Every transformer needs one point where the customer bolts on the site's earth conductor. It sits low on the tank's end wall, on a stainless steel pad of 84 x 44 x 3 mm.

The conductor's lug is clamped by an M12 x 20 bolt with two washers, each 24 mm across and 2.5 mm thick. The bolt may also be run home with no lug under it, as delivered, and must not touch the pad then.

The worst load is a fault current of 12.8 kA for 0.5 s. The contact face stands in rain and frost for 25 years and nobody cleans it. We build 400 transformers a year.

The contact face must conduct after 25 years outdoors, so it can be neither painted nor left to rust. I turn the boss from 304 stainless bar, leave it bare and weld it to the stainless pad.

It is 28 mm across. The chamfer of 1 mm leaves a flat of 26, so the 24 mm washer bears all round. The M12 thread goes right through, which is simple to tap; the pad closes its far end. With no lug the bolt reaches 20 - 2 x 2.5 = 15 mm in, and the boss is 17 long, so the tip stays 2 mm off the pad.

The ring of metal round the thread has 0.785 x (28² - 12²) = 502 mm², so the fault makes 25 A/mm². Stainless steel conducts poorly, but in 0.5 s it warms by only about 60 K: 25² x 0.72 x 0.5 / 4.

CAD program (build123d, mm):

```python
"""Earth boss."""

from build123d import *

EDGE = 0.5  # broken edges of turned pieces
EARTH_D = 28
EARTH_L = 17


def outline(plane, corners):
    """A closed sketch through corners: (u, v), rounded (u, v, radius) or bevelled (u, v, size, chamfer)."""
    with BuildSketch(plane) as sketch:
        with BuildLine():
            Polyline(*[c[:2] for c in corners], close=True)
        make_face()
        for u, v, size, *bevelled in (c for c in corners if len(c) > 2):
            (chamfer if bevelled else fillet)(sketch.vertices().sort_by_distance((u, v, 0))[0], size)
    return sketch.sketch


def turned(corners):
    with BuildPart() as part:
        revolve(outline(Plane.XZ, corners), Axis.Z)
    return part.part


r, bore = EARTH_D / 2, 12 / 2

result = turned([(bore, 0), (r, 0), (r, EARTH_L, 1, chamfer), (bore, EARTH_L, EDGE, chamfer)])
```
